An option card can be fitted through the rear panel of an instrument, and while there is none its opening has to be closed against fingers and stray fields. From the opening's lower left corner, the opening is 127 mm wide and 20 high. Two M3 nuts are pressed into the panel 13 mm up, one 6 mm to the left of the opening and one 6 mm to the right of it. The roof's edge runs 24 mm above the datum. The panel is earthed, 1 mm thick and flat here. No load acts but a push of the hand. Yearly need: 2,000.

A flat blank is enough, because the panel behind it carries the edges. I cut it from the same 1 mm galvanised steel as a chassis panel: bare zinc on zinc carries the earth across without a strap.

At 151 × 25 mm it laps the opening by 12 mm at each end, which leaves 6 mm of metal outside each screw's centre. It laps by 2 mm below and 3 mm above, and so stays 1 mm under the roof's edge. The holes are 3.4 mm, for M3 with some play. The corners have a 2 mm radius, since the user handles the piece when a card goes in. There are no bends and no threads, so laser cutting makes it in one step without a die.

The model, in CadQuery:

```python
"""Slot cover, drawn in its place in the instrument: x runs across, y to the rear and z up.
The opening spans x = -60 to 67 and z = 165 to 185; the panel's outer face is at y = 415."""

import cadquery as cq

SHEET = 1
CHASSIS_REAR = 414
SLOT_COVER, SLOT_SCREWS = (-72, 79, 163, 188), [(-66, 178), (73, 178)]

x0, x1, z0, z1 = SLOT_COVER
panel = cq.Workplane("XZ", origin=(0, CHASSIS_REAR + SHEET, 0))

screw_holes = panel.pushPoints(SLOT_SCREWS).circle(3.4 / 2).extrude(-SHEET)

cover = (
    panel.center((x0 + x1) / 2, (z0 + z1) / 2)
    .rect(x1 - x0, z1 - z0)
    .extrude(-SHEET)
    .edges("|Y")
    .fillet(2)
    .cut(screw_holes)
)

result = cover
```
